Each powered joint of a walking exoskeleton swings through up to 155 degrees on this shaft, which turns with a rope pulley. Measured along the axis from the pulley's middle, the pulley's web has a 21.94 mm bore from -7 to +7 mm, drawn-cup needle bearings for a 22 mm journal stand from 7.2 to 17.2 mm on either side, and a round magnet holder, 15.96 mm across and 7 mm tall, must sit inside with its top at +15.5 mm, between a fixed cover at -17.3 mm and a circuit board at +18 mm. A bearing can see 6.3 kN when a brake slips in single stance; the joint works indoors, and 400 shafts are needed a year.

The needles have no inner ring, so the shaft must be as hard and smooth as one. I turn it from 100Cr6, harden it and grind it to 22 mm. One plain diameter serves both journals and the pulley's seat, so it is ground in a single pass. In the 21.94 mm bore it has 0.06 mm of interference, and the pulley is shrunk on.

At 33 mm long it clears the cover by 0.8 mm and the board by 1.5. The ends taper by 0.5 mm over 1 mm to lead into the needles.

A 15 mm bore saves weight. Bending is 6.3 kN x 5.2 mm = 33 N m, from the bearing's middle to the web, and gives about 40 MPa. At one end the bore opens to 16 mm for a depth of 8 mm, and the ledge there sets the magnet holder's height.

CAD program (OpenSCAD, mm):

```openscad
// Pivot shaft. The needles run on it. stock: what is left on its radius for grinding.

$fn = 96;

PIVOT_BEARING = [22, 28, 10];
PIVOT_HALF = 16.5;
PIVOT_BORE = 15;
MAGNET_HOLDER = [16, 7];
MAGNET_TOP = 15.5;

stock = 0;

r = PIVOT_BEARING[0] / 2 + stock;
seat = MAGNET_HOLDER[0] / 2;
floor_z = MAGNET_TOP - MAGNET_HOLDER[1];
end = PIVOT_BEARING[0] / 2 - 0.5;
lead = PIVOT_HALF - 1 - 2 * stock;

module shaft() {
    rotate_extrude()
        polygon([
            [PIVOT_BORE / 2, -PIVOT_HALF], [end, -PIVOT_HALF], [r, -lead], [r, lead], [end, PIVOT_HALF],
            [seat, PIVOT_HALF], [seat, floor_z], [PIVOT_BORE / 2, floor_z]
        ]);
}

shaft();
```
